- Fixed pivot opposite a servo's horn in a robot's forked joints. Datum: the flat face it stands on, a servo case or an aluminium plate, with an M3 thread on the axis.
- A bronze bush turns on it: bore 5.00 mm, outside 9 mm, from 2 to 7.5 mm off the face.
- The bush sits in a fork cheek whose outer side is up to 8.5 mm off the face.
- The fork must float 0.5 mm each way, since the horn alone places it.
- A stalled ankle pushes 103 N sideways at 4.75 mm off the face. An M3 screw can clamp with 600 N.
- Slow swinging, no lubrication service, indoor dust.
- 132 a year.

The side load tries to rock the pin on its face, so it gets a wide foot: a flange 11 mm across and 1.5 mm thick. The moment is 103 × 4.75 = 490 N mm. On the seat, 600 N of clamping gives about 8 MPa and the moment about 4.5 MPa, so the highest pressure is near 12 MPa and the seat never opens.

The flange's top is 0.5 mm short of the bush. The pin is 9 mm long, so the screw's head stays 0.5 mm off the thickest cheek. That is the float asked for, and the screw clamps the pin, never the fork.

The journal is 4.96 mm, which runs with 0.04 mm of clearance. A 3.2 mm bore passes the screw and leaves a wall of 0.88 mm.

Stainless 303 turns freely and runs well against bronze. Journal and bore are cut in one chucking, so they are concentric; then the seat is faced.

The model, in CadQuery:

```python
"""Idler pin. Its seat of 77 mm2 takes the screw's 600 N and a stalled servo's 490 N mm with 12 MPa, and stays shut."""

import cadquery as cq

heavy = 2.5
m3_hole = 3.2
servo_face = 17
horn_face = 23
idler_gap = horn_face - servo_face
idler_float = 0.5  # end play of every idler: its fork goes on with this clearance, and only the horn sets the cheeks' place
pin_d, pin_play, pin_flange_d, pin_flange_t, pin_l = 5, 0.04, 11, 1.5, idler_gap + heavy + idler_float
lead_in = 0.3  # chamfers of the turned pieces


def turned(profile):
    """Half a section (radius, z), revolved."""
    return cq.Workplane("XZ").polyline(profile).close().revolve(360, (0, 0, 0), (0, 1, 0))


journal_d = pin_d - pin_play
length = pin_l
flange_d = pin_flange_d
flange_t = pin_flange_t

bore, journal, flange, c = m3_hole / 2, journal_d / 2, flange_d / 2, lead_in
pin = turned([(bore, 0), (flange - c, 0), (flange, c), (flange, flange_t), (journal, flange_t), (journal, length - c), (journal - c, length), (bore, length)])

result = pin
```
